This moka pot's serving vessel receives coffee from below, holds 350 ml and pours it; heights here are from the boiler's sealing edge. The boiler's M75 × 2.5 neck thread runs from −10 to −2.4 mm under a 68.8 mm edge, on which a 55 × 71 × 3 mm gasket is squeezed 0.35 mm below a 64 × 0.8 mm filter plate, flat or dished down 1.5 mm; 3 bar lifts the vessel with 1.1 kN. A ten-sided lid, 111 mm over corners, lies at +84.5 mm, with ears 13.6 mm apart on a 2.5 mm spring pin at +83 mm, 62 mm behind the axis; the same pin holds a handle's wedge tenon, 5.77 mm wide 5.2 mm above the pin and opening 1.5° per flank downward, loaded with 60 N sideways or up, 34 mm behind and 49 mm below the pin. Yearly need: 200,000, fit for food.

Spout, column, lug and collar in one piece suit pressure die casting, with 2 mm walls and the die parted on the rim. The listed alloy is A380; its copper rules it out for food, so low-copper EN AC-44300 must be ordered.

Ten facets match the lid and widen upward, which frees them from the die. Thread, gasket groove and plate seat are turned; the column's outlets, which its cap hides from the die, are milled. The 70.8 mm groove grips the gasket by 0.2 mm, and a 69.4 mm lip keeps it in when the top is off.

Coffee climbs a tapered column and leaves by two outlets, 12 mm below the rim, under a cap; about 420 ml fits below them. Six ribs under the floor limit the plate's bulging and end 0.1 mm above its seat, so a flat plate fits.

The lug is a hood: roof and front tie its cheeks together, which are 3.3 mm thick at the pin. The corner behind it is thickened, since sideways load bends the lug at its root, by estimate to 105 MPa.

The model, in CadQuery:

```python
"""Upper chamber, from the middle of its rim, which lies 84.5 mm above the boiler's sealing edge.

RIM_Z and BOILER_H, the height of that edge, are measured from the boiler's base.
"""

from math import cos, radians, sin, sqrt, tan
import cadquery as cq

SIDES = 10
CORNER = 1 / cos(radians(180 / SIDES))  # size over corners / size over facets
INSIDE_R = 3  # inside corners of the castings
EDGE_R = 1  # between facets, and on other cast edges
ROOT_R = 0.6  # at the roots of the ribs, and in the lug's socket
DRAFT = 1
SHEET = 0.8  # thickness of the filter plate
THREAD_D = 75
GASKET_T = 3
GASKET_SQUEEZE = 0.35
GROOVE_D, GASKET_LIP_D, GASKET_LIP_T = 70.8, 69.4, 0.8  # the gasket is pushed past the lip into its groove
PLATE_D = 64
SEAT_PLAY = 0.4
BOILER_H = 96
RIM_Z, RIM_R, CHAMBER_LEAN, CHAMBER_H = 180.5, 55.5, 7.8, 94.5
COLLAR_D, COLLAR_H, COLLAR_TAPER, FLARE_ANGLE = 82, 16.5, 1.5, 30
WALL, FLOOR_T, FLOOR_ANGLE, GUTTER_R = 2, 2.5, 10, 36.5
COLUMN_TOP, COLUMN_BORE, COLUMN_TAPER = -6.5, 7, 2.5
OUTLET_Z, OUTLET_H, OUTLET_WEB = -12, 3, 4
RELIEF_D, RELIEF_W, PLATE_LEDGE_D = 75.4, 3.8, 60
RIBS, RIB_SPAN, RIB_T, RIB_GAP, RIB_DRAFT = 6, (11, 18), 1.6, 0.1, 4  # they end just short of the plate's ledge
BACKING_X, BACKING_LEAN = 51, 3  # flat that thickens the corner behind the lug
SPOUT_KNEE, SPOUT_LEAN, SPOUT_L = (-72, -12), 31, 52
SPOUT_HALF_ANGLE, SPOUT_NOSE_R, SPOUT_DEPTH = 35.5, 3.5, 30
LIP_R, LIP_TURN, LIP_TIP, LIP_CREST_X = 13, 60, (-82, -7), -73
COLLAR_TOP = COLLAR_H - CHAMBER_H
GASKET_TOP = BOILER_H - RIM_Z + GASKET_T - GASKET_SQUEEZE
RELIEF_TOP = GASKET_TOP - GASKET_T - GASKET_LIP_T
GUTTER_Z, HEADROOM = COLLAR_TOP, 1  # lowest place of the bowl, and least room over the plate
PIN_X, PIN_Z = 62, -1.5
PIN_D = 2.5
LUG_TOP, LUG_ROOT_R = 7.5, 1.5
LUG_BACK, LUG_HEEL, LUG_ROOT = (7.7, LUG_TOP), (5.5, -14.5), (-14.5, -18.5)
LUG_W = 13
LUG_ROOF = 1.8
SOCKET_W, SOCKET_DRAFT = 5.8, 1.5  # under the roof; the socket widens downward


def slope(angle):
    return tan(radians(angle))


HINGE = cq.Plane.named("XZ", (PIN_X, 0, PIN_Z))


def faceted(*levels, corner_r=EDGE_R):
    """A ten-sided body through levels of (height, radius over corners)."""
    sections = [
        cq.Sketch().regularPolygon(r, SIDES, 90).vertices().fillet(corner_r).moved(cq.Location((0, 0, z)))
        for z, r in levels
    ]
    return cq.Workplane("XY").placeSketch(*sections).loft(ruled=True)


def turned(*points):
    """A body of revolution about Z through points of (radius, height) or (radius, height, fillet)."""
    section = cq.Sketch().polygon([p[:2] for p in points + points[:1]])
    for r, z, radius in [p for p in points if len(p) == 3]:
        section = section.reset().vertices(cq.selectors.NearestToPointSelector((r, z, 0))).fillet(radius)
    return cq.Workplane("XZ").placeSketch(section).revolve(360, (0, 0, 0), (0, 1, 0))


def chamber_facets(inset=0, corner_r=EDGE_R):
    r = RIM_R - inset * CORNER / cos(radians(CHAMBER_LEAN))
    return faceted(*[(z, r + z * slope(CHAMBER_LEAN)) for z in (-CHAMBER_H, 0)], corner_r=corner_r)


def spout(inset=0):
    """A round-nosed vee that runs up the spout's keel and bends over into the lip."""
    knee = cq.Plane((SPOUT_KNEE[0], 0, SPOUT_KNEE[1]), (1, 0, slope(SPOUT_LEAN)), (-slope(SPOUT_LEAN), 0, 1))
    apex = SPOUT_NOSE_R - (SPOUT_NOSE_R - inset) / sin(radians(SPOUT_HALF_ANGLE))
    half = (SPOUT_DEPTH - apex) * slope(SPOUT_HALF_ANGLE)
    vee = (
        cq.Sketch()
        .polygon([(apex, 0), (SPOUT_DEPTH, -half), (SPOUT_DEPTH, half), (apex, 0)])
        .vertices("<X")
        .fillet(SPOUT_NOSE_R - inset)
    )
    keel = cq.Workplane(knee).placeSketch(vee).extrude(-SPOUT_L)
    lip = cq.Workplane(knee).placeSketch(vee).revolve(LIP_TURN, (-LIP_R, 0, 0), (-LIP_R, -1, 0))
    return keel.union(lip)


def below_rim(reach=100):
    """All that lies under the rim, which curves down to the tip of the lip."""
    return (
        cq.Workplane("XZ")
        .moveTo(reach, 0)
        .lineTo(LIP_CREST_X, 0)
        .tangentArcPoint(LIP_TIP, relative=False)
        .lineTo(-reach, LIP_TIP[1] - 2)
        .lineTo(-reach, -2 * reach)
        .lineTo(reach, -2 * reach)
        .close()
        .extrude(reach, both=True)
    )


def lug_side():
    """The lug as seen along the pin; its front is rounded about the pin to clear the lid."""
    nose = (-sqrt(LUG_TOP ** 2 - PIN_Z ** 2), -PIN_Z)
    return (
        cq.Workplane(HINGE)
        .moveTo(*nose)
        .lineTo(LUG_ROOT[0], -PIN_Z)
        .lineTo(*LUG_ROOT)
        .lineTo(*LUG_HEEL)
        .lineTo(*LUG_BACK)
        .lineTo(0, LUG_TOP)
        .tangentArcPoint(nose, relative=False)
        .close()
    )


def drafted_bar(top_w, top, bottom_w):
    """A bar along X, from a height over the pin down to the lug's root."""
    return (
        cq.Workplane("YZ", origin=(0, 0, PIN_Z))
        .polyline([(-top_w / 2, top), (top_w / 2, top), (bottom_w / 2, LUG_ROOT[1]), (-bottom_w / 2, LUG_ROOT[1])])
        .close()
        .extrude(2 * PIN_X)
    )


def tenon():
    """A wedge round the pin's axis: the lug's socket."""
    r = LUG_TOP - LUG_ROOF
    front, back, bottom = -r / cos(radians(CHAMBER_LEAN)), LUG_BACK[0] + 1, LUG_ROOT[1]
    corner = (front + r * slope(CHAMBER_LEAN), r)
    side = (
        cq.Sketch()
        .polygon([corner, (front + bottom * slope(CHAMBER_LEAN), bottom), (back, bottom), (back, r), corner])
        .vertices(cq.selectors.NearestToPointSelector((*corner, 0)))
        .fillet(r)
    )
    return (
        cq.Workplane(HINGE)
        .placeSketch(side)
        .extrude(LUG_W / 2, both=True)
        .intersect(drafted_bar(SOCKET_W, r, SOCKET_W + 2 * (r - bottom) * slope(SOCKET_DRAFT)))
        .edges("not |Y")
        .filter(lambda e: e.Center().x < PIN_X + back - 1 and e.Center().z > PIN_Z + bottom + 1)
        .fillet(ROOT_R)
    )


def lug():
    """A hood, open behind and below, whose roof and front tie its cheeks together."""
    height = LUG_TOP - LUG_ROOT[1]
    return (
        lug_side()
        .extrude(LUG_W, both=True)
        .intersect(drafted_bar(LUG_W, LUG_TOP, LUG_W - 2 * height * slope(DRAFT)))
        .cut(tenon())
    )


def column_r(z):
    """Radius of the column's bore."""
    return COLUMN_BORE / 2 + (COLUMN_TOP - WALL - z) * slope(COLUMN_TAPER)


def floor_z(r):
    """Height of the conical floor's underside."""
    return GASKET_TOP + SHEET + HEADROOM + (PLATE_LEDGE_D / 2 - r) * slope(FLOOR_ANGLE)


def bowl():
    """The room for the coffee, round the column."""
    foot = column_r(floor_z(0)) + WALL
    gutter_start = (floor_z(0) + FLOOR_T - GUTTER_Z) / slope(FLOOR_ANGLE)
    room = turned((0, 0), (0, COLUMN_TOP), (column_r(COLUMN_TOP) + WALL, COLUMN_TOP, EDGE_R),
                  (foot, floor_z(foot) + FLOOR_T, INSIDE_R), (gutter_start, GUTTER_Z), (GUTTER_R, GUTTER_Z, INSIDE_R),
                  (RIM_R, GUTTER_Z + (RIM_R - GUTTER_R) * slope(FLARE_ANGLE)), (RIM_R, 0))
    room = room.intersect(chamber_facets(WALL, INSIDE_R))
    room = (
        room.edges()
        .filter(lambda e: GUTTER_Z <= e.Center().z <= GUTTER_Z + 2 * INSIDE_R and e.geomType() not in ("CIRCLE", "LINE"))
        .fillet(INSIDE_R / 2)
    )
    backing = (
        cq.Workplane(cq.Plane((BACKING_X, 0, 0), (0, 1, 0), (1, 0, -slope(BACKING_LEAN))))
        .rect(3 * CHAMBER_H, 3 * CHAMBER_H)
        .extrude(RIM_R)
    )
    return room.cut(backing).union(spout(WALL))


def riser():
    """Section of the cone above the filter plate and of the column's bore."""
    ledge, foot = PLATE_LEDGE_D / 2, column_r(floor_z(0))
    return [(ledge - HEADROOM, floor_z(ledge - HEADROOM), EDGE_R), (foot, floor_z(foot), INSIDE_R),
            (COLUMN_BORE / 2, COLUMN_TOP - WALL, EDGE_R), (0, COLUMN_TOP - WALL)]


def collar_seats():
    """Section of the thread, its relief, the gasket's lip and groove, and the filter plate's seat."""
    plate_r, relief_z, groove_z = (PLATE_D + SEAT_PLAY) / 2, RELIEF_TOP - RELIEF_W, GASKET_TOP - GASKET_T
    return [(THREAD_D / 2, -CHAMBER_H), (THREAD_D / 2, relief_z), (RELIEF_D / 2, relief_z), (RELIEF_D / 2, RELIEF_TOP),
            (GASKET_LIP_D / 2, RELIEF_TOP, GASKET_LIP_T / 2), (GASKET_LIP_D / 2, groove_z), (GROOVE_D / 2, groove_z),
            (GROOVE_D / 2, GASKET_TOP), (plate_r, GASKET_TOP), (plate_r, GASKET_TOP + SHEET), (PLATE_LEDGE_D / 2, GASKET_TOP + SHEET)]


def underside(seats):
    """The room under the floor, with the ribs that keep a filter plate from bulging far under pressure."""
    tips = GASKET_TOP + SHEET + RIB_GAP
    ribs = (
        cq.Workplane("XY", origin=(0, 0, tips))
        .polarArray(sum(RIB_SPAN) / 2, 0, 360, RIBS)
        .slot2D(RIB_SPAN[1] - RIB_SPAN[0], RIB_T)
        .extrude(floor_z(0) - tips, taper=-RIB_DRAFT)
    )
    return (
        turned((0, -CHAMBER_H), *seats, *riser())
        .cut(ribs)
        .edges()
        .filter(lambda e: e.Center().z > floor_z(RIB_SPAN[1] + 1) and e.geomType() not in ("CIRCLE", "LINE"))
        .fillet(ROOT_R)
    )


def chamber_outside():
    """Collar, facets, spout and lug as one solid."""
    r, out = COLLAR_D / 2, RIM_R + 1
    shell = (
        chamber_facets()
        .intersect(turned((0, COLLAR_TOP), (r, COLLAR_TOP), (out, COLLAR_TOP + (out - r) * slope(FLARE_ANGLE)), (out, 0), (0, 0)))
        .union(turned((0, -CHAMBER_H), (r - COLLAR_H * slope(COLLAR_TAPER), -CHAMBER_H, EDGE_R / 2), (r, COLLAR_TOP), (0, COLLAR_TOP)))
        .edges("%CIRCLE")
        .filter(lambda e: abs(e.Center().z - COLLAR_TOP) < 0.1)
        .fillet(EDGE_R)
    )
    shell = shell.union(spout()).intersect(below_rim()).union(lug())
    # the long edges where the lug's cheeks meet the facets
    cheek_roots = cq.selectors.BoxSelector(
        (PIN_X + LUG_ROOT[0], -LUG_W / 2, PIN_Z + LUG_ROOT[1]), (PIN_X - LUG_TOP, LUG_W / 2, 0)
    )
    return shell.edges(cheek_roots).filter(lambda e: e.Length() > LUG_W).fillet(LUG_ROOT_R)


outlets = (
    cq.Workplane("XY", origin=(0, 0, OUTLET_Z))
    .rarray(1, OUTLET_WEB + COLUMN_BORE, 1, 2)
    .rect(2 * COLUMN_BORE, COLUMN_BORE)
    .extrude(OUTLET_H)
)
pin_hole = cq.Workplane(HINGE).circle(PIN_D / 2).extrude(LUG_W / 2, both=True)

result = (
    chamber_outside()
    .cut(bowl())
    .cut(underside(collar_seats()))
    .cut(outlets)
    .cut(pin_hole)
)
```
